This piece is the front wall of a toy robot's torso, and 20,000 are needed a year for indoor use by children. Taking the middle of its lowest screw pair as datum, M4 screws tie it to the back wall at 10 mm either side, at heights 0, 30 and 60 mm; the hip plate lies behind the lowest pair and two collar strips behind the top pair, while armour is screwed on at 20 mm either side at height 60, and on the centreline at height 20. The hips push or pull it lengthwise with up to 46 N, the thigh covers end 5.2 mm below the datum, the collar begins 5.4 mm above the top pair, and free holes on a 10 mm grid are wanted for other builds.

Every neighbour is flat and the hips' load lies in the plane, so a flat plate does the job. It is DC01 steel, 0.76 mm thick, pierced and blanked in one stroke, then tumbled and painted.

It is 70 mm tall and ends 5 mm beyond the outer hole rows. That leaves 0.2 mm to the thigh covers and 0.4 mm to the collar.

The armour needs holes at ±20 mm in the top row only. The plate is therefore 50 mm wide at the top and tapers to 30 at the bottom, with three holes in each lower row. All 23 holes are 4.3 mm, clearance for M4.

The lowest row is the weakest: 31.4 mm of width less three holes leaves 18.5 mm. There 46 N gives 46 / (18.5 × 0.76) = 3.3 MPa. Corners are rounded to 2 mm for small hands.

CAD program (build123d, mm):

```python
"""Torso plate."""

from build123d import *

PITCH = 10
SHEET = 0.76  # 22 gauge strip
HOLE = 4.3  # clearance for M4 (ISO 273, fine series)


def both_sides(half):
    """The corners of a symmetric outline, from those on one side."""
    return half + [(-x, *rest) for x, *rest in reversed(half) if x]


TORSO = both_sides([(15, -5, 2), (25, 65, 2)])
TORSO_HOLES = [(x * PITCH, y * PITCH) for y in range(7) for x in range(-2, 3) if abs(x) < 2 or y == 6]


def outline(corners):
    """A sketch through corners (x, y, radius)."""
    with BuildSketch() as sketch:
        Polygon(*[(x, y) for x, y, _ in corners], align=None)
        for x, y, radius in corners:
            if radius:
                fillet(sketch.vertices().sort_by_distance((x, y, 0))[0], radius)
    return sketch.sketch


corners = TORSO
holes = TORSO_HOLES
windows = ()

with BuildPart() as plate:
    extrude(outline(corners), SHEET, dir=(0, 0, 1))
    for window in windows:
        extrude(outline(window), SHEET, dir=(0, 0, 1), mode=Mode.SUBTRACT)
    with Locations(*holes):
        Hole(HOLE / 2)

result = plate.part
```
